A welding robot's forearm is carried by a hollow housing that swings on the end of the upper arm, 760 mm from the shoulder, so it must be light. Datum: elbow axis = z, toward the arm; x along the forearm.

- Elbow reducer: carrier face z 51, pilot 112, twelve M10 on 88; its 159 rim turns at z 65 to 77, held to the arm by M6 screws on 146 that must stay reachable.
- Elbow motor on the other side: flange 118 across at z 20, M5 on 105, spigot 47. A round cover closes over it at z -70, M5 on 176.
- Roll cartridge: axis y 150, face x 252, bore 120 x 28 deep, eight M5 on 131; its motor reaches 167 behind that face.
- 35 mm cable conduit enters at x 198, y 52.
- Torch-lead carrier on top: plane through x 0, y 170, sloping 18.5°; four M8 in it, 28 behind and 127 ahead of that point, 60 to either side.
- The arm sweeps past at z 104.
- Peak: 1,020 N m at the elbow, 540 N m tilt at the cartridge.
- Yearly need: 400.

Weight here loads the shoulder through a 760 mm lever, so the housing is an A356 sand casting with 8 mm walls round one core. The core leaves openings at nose, tail, deck and motor side, through which the plugs are reached.

A solid wall in the barrel, 31 mm thick, takes the reducer on one face and the motor's flange on the other. The 47 mm bore is cut right through with the carrier's pilot, which keeps the input gear true. The bolts lie in 19 mm counterbores, wide enough for hardened washers that spread their load on the soft metal, with 18.5 mm left below.

For some 140° round the barrel, toward the forearm, this wall joins the shell by a neck between the core and the recess in which the reducer's rim turns, and the elbow's load passes through it. Solid metal to a radius of 84 mm round the elbow axis, just past the recess, would leave that neck 3.2 mm thick, where 8 mm is meant. So the core leaves the metal solid out to 91 mm, which makes the neck 8.5 mm thick and adds some 0.2 kg.

Six holes of 6.6 mm through that barrel let a key reach the reducer's case screws from the motor's side. The nose grows to 144 mm wide and 146 high round the 120 bore, which leaves 12 mm at its thinnest. The highest point toward the arm is a boss at z 84, 20 mm clear.

The model, in build123d:

```python
"""Elbow housing."""

import math
from collections import namedtuple
from functools import cache
from build123d import *

ELBOW_OFFSET = 150
DECK_Y, DECK_SLOPE = 170, 18.5  # the sloping top of the elbow housing
ON_DECK = Pos(0, DECK_Y, 0) * Rot(0, 0, DECK_SLOPE)
PX, NX, PY, NY, PZ, NZ = (1, 0, 0), (-1, 0, 0), (0, 1, 0), (0, -1, 0), (0, 0, 1), (0, 0, -1)
DRAFT, STOCK, LEAD_IN, BLEND = 1.5, 2, 0.5, 3
TIGHT, SLIP = 0.01, 0.02  # a hole is so much under a bearing ring or dowel that is pressed in, or over one that slides
MARK = (3, 1.5)
CORD, GROOVE = 2.4, (3, 1.9)  # the O-rings' cord, and the groove in a face that squeezes it by a fifth
PITCH = {3: 0.5, 4: 0.7, 5: 0.8, 6: 1, 8: 1.25, 10: 1.5, 12: 1.75, 16: 2}
TAP_DRILL = {3: 2.5, 4: 3.3, 5: 4.2, 6: 5, 8: 6.8, 10: 8.5, 12: 10.2}
CLEAR = {3: 3.4, 4: 4.5, 5: 5.5, 6: 6.6, 8: 9, 10: 11, 12: 13.5, 16: 18}
Cut = namedtuple("Cut", "kind way spots size depth")


def facing(origin, way):
    """The plane at origin that looks along way."""
    way = Vector(way)
    across = Vector(PY if abs(way.X) > 0.9 else PX)
    return Plane(origin, across - way * across.dot(way), way)


def ring(centre, way, circle, count, start=0):
    turns = [math.radians(start + 360 * k / count) for k in range(count)]
    return [tuple(facing(centre, way).from_local_coords((circle / 2 * math.cos(t), circle / 2 * math.sin(t)))) for t in turns]


def grid(centre, way, width, height):
    return [tuple(facing(centre, way).from_local_coords((u * width / 2, v * height / 2))) for u, v in ((-1, -1), (1, -1), (1, 1), (-1, 1))]


def polar(radius, angle, z=0):
    return (radius * math.cos(math.radians(angle)), radius * math.sin(math.radians(angle)), z)


def shifted(spots, way, by):
    return [tuple(Vector(s) + Vector(way) * by) for s in spots]


def at(frame, *point):
    return tuple((frame * Pos(*point)).position)


def toward(frame, way):
    return tuple(Vector(at(frame, *way)) - frame.position)


def cutter(kind, size, depth):
    """What one feature takes out, below z = 0 (stock: above it)."""
    if kind == "face":
        return prism(box(-size[0] / 2, size[0] / 2, -size[1] / 2, size[1] / 2), 0, depth)
    if kind == "pocket":
        return prism(box(-size[0] / 2, size[0] / 2, -size[1] / 2, size[1] / 2, size[2]), 0, -depth)
    if kind in ("spigot", "groove"):
        return Solid.revolve(Plane.XZ * Face(outline(box(size[0] / 2, size[1] / 2, -depth, 1))), 360, Axis.Z)
    r, floor = size / 2, depth if kind == "skim" else -depth
    wall = [(r + LEAD_IN, 0), (r, -LEAD_IN), (r, floor)] if kind == "seat" else [(r, 0), (r, floor)]
    if kind == "lead":
        wall[0] = (r + depth * math.tan(math.radians(30)), 0)
    if kind == "tap":
        wall += [(TAP_DRILL[size] / 2, floor), (TAP_DRILL[size] / 2, floor - 2 * PITCH[size])]
    return Solid.revolve(Plane.XZ * Face(Wire.make_polygon([(0, 0), *wall, (0, wall[-1][1])])), 360, Axis.Z)


def machine(cuts):
    """Takes the listed features out of the part that is being built."""
    for kinds in (("face", "skim", "pocket"), ("spigot", "seat", "bore"), ("groove", "ease", "lead", "spot", "drill", "ream", "tap", "nut"), ("undercut",)):
        if tools := [facing(s, c.way).location * cutter(c.kind, c.size, c.depth) for c in cuts if c.kind in kinds for s in c.spots]:
            add(tools, mode=Mode.SUBTRACT)


def zero_mark(spot, way):
    """A drilled dot. Each joint but the shoulder has one on either link, and they face each other at its zero, which tells the motor's turn; the encoder gives the rest."""
    return Cut("drill", way, [spot], *MARK)


def outline(corners, inset=0.0, z=0.0):
    """A closed wire through corners (x, y, radius), listed anticlockwise, moved in by inset."""
    points, runs = [Vector(c[0], c[1], z) for c in corners], []
    for k, (point, corner) in enumerate(zip(points, corners)):
        a, b = (point - points[k - 1]).normalized(), (points[(k + 1) % len(points)] - point).normalized()
        turn = math.atan2(a.cross(b).Z, a.dot(b))
        inward = Vector(PZ).cross(a + b).normalized()
        point += inward * (inset / math.cos(turn / 2))
        if len(corner) < 3 or not corner[2]:
            runs.append([point])
            continue
        radius = max(corner[2] - math.copysign(1, turn) * inset, 0.5)
        reach = radius * abs(math.tan(turn / 2))
        runs.append([point - a * reach, point + inward * math.copysign(radius / math.cos(turn / 2) - radius, turn), point + b * reach])
    edges = []
    for before, run in zip(runs[-1:] + runs, runs):
        edges += [Edge.make_line(before[-1], run[0])] + ([Edge.make_three_point_arc(*run)] if len(run) > 1 else [])
    return Wire(edges)


def box(x0, x1, y0, y1, radius=0):
    return [(x0, y0, radius), (x1, y0, radius), (x1, y1, radius), (x0, y1, radius)]


def prism(corners, z0, z1):
    return Solid.extrude(Face(outline(corners, z=z0)), (0, 0, z1 - z0))


def slab(corners, z0, z1, edge=0, draft=DRAFT, inset=0):
    """A drafted block: the outline at the parting z0, narrower at z1, where its edge is rounded."""
    lean = abs(z1 - z0) * math.tan(math.radians(draft))
    solid = Solid.make_loft([outline(corners, inset, z0), outline(corners, inset + lean, z1)], ruled=True)
    return solid.fillet(edge, solid.edges().group_by(Axis.Z)[-1 if z1 > z0 else 0]) if edge else solid


def lozenge(corners, half, edge=0, draft=DRAFT, inset=0, parting=0):
    """The same, drafted both ways from the parting."""
    upper, lower = (slab(corners, parting, parting + side * half, edge, draft, inset) for side in (1, -1))
    return upper.fuse(lower)


def boss(x, y, d, z0, z1, edge=0, draft=DRAFT):
    """A drafted round boss, d across at z0."""
    lean = abs(z1 - z0) * math.tan(math.radians(draft))
    solid = Solid.make_cone(d / 2, d / 2 - lean, abs(z1 - z0), Plane((x, y, z0), (0.6, 0.8, 0), (0, 0, z1 - z0)))
    return solid.fillet(edge, solid.edges().group_by(Axis.Z)[-1 if z1 > z0 else 0]) if edge else solid


def blend(solid, radius=BLEND):
    """Adds a solid to the casting that is being built, with a fillet where the two meet."""
    add(solid)
    fillet(edges(Select.NEW), radius)


def flowing(rows, count):
    """Rows at even steps, on curves through the given ones that never overshoot them."""
    rates = [[(v - u) / (b[0] - a[0]) for u, v in zip(a, b)] for a, b in zip(rows, rows[1:])]
    slopes = [rates[0], *([2 * p * q / (p + q) if p * q > 0 else 0 for p, q in zip(a, b)] for a, b in zip(rates, rates[1:])), rates[-1]]
    for i in range(count):
        x = rows[0][0] + (rows[-1][0] - rows[0][0]) * i / (count - 1)
        k = max(j for j in range(len(rows) - 1) if rows[j][0] <= x)
        h = rows[k + 1][0] - rows[k][0]
        t = (x - rows[k][0]) / h
        yield [(1 + 2 * t) * (1 - t) ** 2 * a + t * (1 - t) ** 2 * h * p + t * t * (3 - 2 * t) * b + t * t * (t - 1) * h * q
               for a, b, p, q in zip(rows[k], rows[k + 1], slopes[k], slopes[k + 1])]


def across(x, y0, y1, z0, mid, z1, below, above, draft=2.0):
    """A link's section at x: widest at the parting mid, drafted both ways, with corner radii below and above."""
    low, high = ((z - mid) * math.tan(math.radians(draft)) for z in (z0, z1))
    corners = [(y0 - low, z0, below), (y1 + low, z0, below), (y1, mid), (y1 - high, z1, above), (y0 + high, z1, above), (y0, mid)]
    return Plane.YZ.offset(x) * Face(outline(corners))


Cyclo = namedtuple("Cyclo", "rim pilot carrier length flange circle count screw bolt_circle bolt pin_circle")
RV100 = Cyclo(189, 160, 134, 80, (20, 35), 174, 16, 8, 108, 12, 80)
RV42 = Cyclo(159, 133, 112, 62, (14, 26), 146, 16, 6, 88, 10, 68)
PIN_FOOT = (6, 9)
INPUT_SEAL = (32, 47, 7)
NIPPLE_R = 84
FACE_RINGS = {RV100: 60, RV42: 52}  # bores of the O-rings that keep the grease from the carriers' bolts
Flange = namedtuple("Flange", "d thick circle screw")
ELBOW_FLANGE = Flange(118, 10, 105, 5)
FLANGE_SUNK = 3


def carrier_bolts(unit, centre, way):
    return ring(centre, way, unit.bolt_circle, 12, 15)


def carrier_pin(unit, centre, way):
    return ring(centre, way, unit.pin_circle, 1, 90)


def dowel_holes(way, spots, d, deep, pressed=True):
    """For dowels that go so deep into this piece."""
    return Cut("ream", way, spots, d - TIGHT if pressed else d + SLIP, deep + 1)


def carrier_seat(unit, centre, way, sunk, grip):
    """The pilot, O-ring groove, pin hole and bolt holes for a cycloidal reducer's carrier."""
    middle = FACE_RINGS[unit] + CORD
    return [Cut("seat", way, shifted([centre], way, sunk), unit.carrier, sunk), Cut("groove", way, [centre], (middle - GROOVE[0], middle + GROOVE[0]), GROOVE[1]),
            dowel_holes(way, carrier_pin(unit, centre, way), *PIN_FOOT), Cut("drill", way, carrier_bolts(unit, centre, way), CLEAR[unit.bolt], grip + 1)]


def flange_screws(flange, centre, way):
    return ring(centre, way, flange.circle, 4)


def flange_seat(flange, centre, way):
    """Face and threads for a motor's flange, and the lead-in of the input gear's seal."""
    return [Cut("skim", way, [centre], flange.d + 4, FLANGE_SUNK + 3), Cut("lead", way, [centre], INPUT_SEAL[1], 1),
            Cut("tap", way, flange_screws(flange, centre, way), flange.screw, 12)]


def grease_way(nipple, way, sunk):
    """A sunk nipple's recess and thread, and the drilling between two of the carrier's bolts to the input gear."""
    return [Cut("spot", way, shifted([nipple], way, sunk), 20, sunk), Cut("tap", way, [nipple], 8, 10), Cut("drill", way, [nipple], TAP_DRILL[8], NIPPLE_R - INPUT_SEAL[1] / 2 + 0.5)]


CONDUIT_D = 35
ELBOW_FACE = 51
ELBOW_MARK_AT = 44
ELBOW_WALL, NOSE_X, NOSE_HALF, NOSE_BORE, TAIL_X, CHEST_HALF, CAP_FACE = 8, 252, 72, 120, -120, 60, -70
CHEST, CHEST_EDGE = [(-50, -66, 26), (70, -66, 60), (244, -14, 55), (244, 140, 26), (-50, 140, 26)], 20
TAIL = box(TAIL_X - 3, 0, -68, 120, 12)
DECK_BLOCK = box(-96, 160, -62, 3, 10)
NOSE_ROWS = [(20, 92, 160, 56, 26), (90, 86, 188, 68, 38), (160, 80, 214, NOSE_HALF, 48), (210, 78, 222, NOSE_HALF, 54), (NOSE_X + 2 * STOCK, 77, 223, NOSE_HALF, 60)]
ELBOW_SEAT, ELBOW_FLANGE_AT, ELBOW_SUNK, ELBOW_GRIP, BARREL_TOP = (0, 0, ELBOW_FACE), (0, 0, 20), 4, 18.5, 75
ELBOW_BACK, ELBOW_WASHER = ELBOW_FLANGE_AT[2] - FLANGE_SUNK, (18, 1.6)
NOSE, ELBOW_NIPPLE = (NOSE_X, ELBOW_OFFSET, 0), (0, -NIPPLE_R, 42)
ELBOW_GREASE = grease_way(ELBOW_NIPPLE, NY, 13)
ROLL_CASE_CIRCLE, CAP_CIRCLE = 131, 176
CONDUIT_HOLE, STOP_BOSS, CORE_MARK = (198, 52), (157, 25), (162, 162)
CHEST_PANEL, PANEL_RISE = [(64, -42, 10), (219, 4, 30), (219, 74, 12), (64, 74, 20)], 3  # raised on the far side
CHEST_SCREWS = [((170, -4, CHEST_HALF), PZ), ((164, 2, -CHEST_HALF - PANEL_RISE), NZ)]  # they blank the threads for a dress's clips
TAIL_SCREWS = grid((TAIL_X, 26, 0), NX, 160, 66)
CARRIER_SCREWS = [(x, 0, z) for x in (-28, 127) for z in (-60, 60)]  # on the deck
BUNDLE_POST = (-110, 54, 45)
DECK_UP = toward(ON_DECK, PY)
ROLL_PORT = 40  # the roll's grease ports lie so far behind the nose, on its far side and on top
ELBOW_DRILLED = [Cut("drill", PY, [(NOSE_X - ROLL_PORT, ELBOW_OFFSET + NOSE_HALF + 1, 0)], 10, 16), *ELBOW_GREASE[1:]]
ELBOW_COUNTERBORES = Cut("spot", NZ, carrier_bolts(RV42, ELBOW_FLANGE_AT, NZ), ELBOW_WASHER[0] + 1, ELBOW_FACE - ELBOW_GRIP - ELBOW_FLANGE_AT[2])
KEY_HOLES = Cut("drill", PZ, ring((0, 0, ELBOW_FACE + ELBOW_SUNK), PZ, RV42.circle, 6), CLEAR[6], 41)  # a key reaches the reducer's case screws from under the motor cap
ELBOW_CUTS = [
    Cut("skim", NZ, [(0, 0, CAP_FACE)], 196, 3),
    *flange_seat(ELBOW_FLANGE, ELBOW_FLANGE_AT, NZ),
    ELBOW_COUNTERBORES,
    ELBOW_GREASE[0],
    Cut("tap", NZ, ring((0, 0, CAP_FACE), NZ, CAP_CIRCLE, 4, 45), 5, 12),
    Cut("bore", PZ, [(0, 0, BARREL_TOP + 1)], RV42.rim + 7, BARREL_TOP + 1 - ELBOW_FACE - ELBOW_SUNK),
    *carrier_seat(RV42, ELBOW_SEAT, PZ, ELBOW_SUNK, ELBOW_GRIP),
    KEY_HOLES,
    Cut("seat", PZ, [ELBOW_SEAT], INPUT_SEAL[1], ELBOW_FACE - ELBOW_BACK + 4),
    Cut("bore", PZ, [(*CONDUIT_HOLE, CHEST_HALF + 1)], CONDUIT_D + 6, ELBOW_WALL + 2),
    *[Cut("spot", (0, 0, side), [(*CORE_MARK, side * (NOSE_HALF + 1))], 30, 4.5) for side in (1, -1)],
    Cut("drill", NZ, [(NOSE_X - ROLL_PORT, ELBOW_OFFSET, -NOSE_HALF - 1)], 16, 16),
    zero_mark(polar(87, ELBOW_MARK_AT, BARREL_TOP), PZ),
    Cut("tap", PZ, [(*STOP_BOSS, 84)], 10, 18),
    Cut("tap", PZ, [BUNDLE_POST], 6, 13),
    *[Cut("nut", way, [spot], 5, abs(spot[2]) - CHEST_HALF + ELBOW_WALL) for spot, way in CHEST_SCREWS],
    Cut("skim", PX, [NOSE], 176, 4),
    Cut("seat", PX, [NOSE], NOSE_BORE, 28),
    Cut("tap", PX, ring(NOSE, PX, ROLL_CASE_CIRCLE, 8, 22.5), 5, 12),
    Cut("face", NX, [(TAIL_X, 26, 0)], (200, 100), 4),
    Cut("tap", NX, TAIL_SCREWS, 5, 11),
    Cut("face", DECK_UP, [at(ON_DECK, 32, 0, 0)], (270, 150), 4),
    Cut("tap", DECK_UP, [at(ON_DECK, *s) for s in CARRIER_SCREWS], 8, 18),
]


@cache
def elbow_blank():
    with BuildPart() as blank:
        loft([across(x, y0, y1, -half, 0, half, r, r) for x, y0, y1, half, r in flowing(NOSE_ROWS, 9)])
        add(lozenge(box(0, NOSE_X + 3.6, 50, 250), 90, draft=1.2), mode=Mode.INTERSECT)  # draft on the nose
        add(lozenge(CHEST, CHEST_HALF, CHEST_EDGE))
        blend(lozenge(TAIL, 45, 5))
        add(ON_DECK * lozenge(DECK_BLOCK, 54, 5))
        blend(ON_DECK * lozenge(box(-94, -14, -50, 2.8, 8), 70, 3))  # pads for the carrier's bolts
        blend(ON_DECK * lozenge(box(108, 146, -44, 2.8, 8), 70, 3))
        blend(boss(0, 0, 194, 0, BARREL_TOP, 5).fuse(boss(0, 0, 194, 0, CAP_FACE - STOCK)))
        blend(boss(*STOP_BOSS, 38, CHEST_HALF - 2, 84, 3, 5))
        add(slab(CHEST_PANEL, 1 - CHEST_HALF, -CHEST_HALF - PANEL_RISE, 2, 30))
        add(boss(0, 0, RV42.rim + 2, BARREL_TOP + 2, ELBOW_FACE + ELBOW_SUNK + STOCK, 3, 2), mode=Mode.SUBTRACT)  # the cast hollow for the reducer's flange
    return blank.part


@cache
def elbow_room():
    """The housing's inside, with its openings at nose, tail, deck and motor cap."""
    w = ELBOW_WALL
    with BuildPart() as room:
        loft([across(x, y0 + w, y1 - w, w - half, 0, half - w, r - w, r - w) for x, y0, y1, half, r in list(flowing(NOSE_ROWS, 9))[1:-1]])
        add(lozenge(CHEST, CHEST_HALF - w, CHEST_EDGE - w, inset=w))
        add(lozenge(box(TAIL_X + 18, 0, -60, 112, 8), 45 - w, 4))
        add(ON_DECK * prism(box(100, 160, -30, 10), -80, 80), mode=Mode.SUBTRACT)
        add(prism(box(TAIL_X - 12, -60, -42, 94), -24, 24))
        add(ON_DECK * Plane.XZ.location * prism(box(-10, 96, -36, 36, 12), -12, 70))
        add(Solid.make_cylinder(NOSE_BORE / 2 - 2.5, 70, facing((NOSE_X - 56, ELBOW_OFFSET, 0), PX)))
        add(Solid.make_cylinder(95, 24, facing((0, 0, CAP_FACE), PZ)), mode=Mode.SUBTRACT)
        add(Solid.make_cylinder(81, 100, facing((0, 0, CAP_FACE - 12), PZ)))
        add(Solid.make_cylinder(91, 80, facing((0, 0, ELBOW_BACK - STOCK), PZ)), mode=Mode.SUBTRACT)  # the solid wall, a full wall's thickness past the recess for the reducer's rim
    return room.part


with BuildPart() as housing:
    add(elbow_blank())
    add(elbow_room(), mode=Mode.SUBTRACT)
    machine(ELBOW_CUTS + ELBOW_DRILLED)

result = housing.part
```
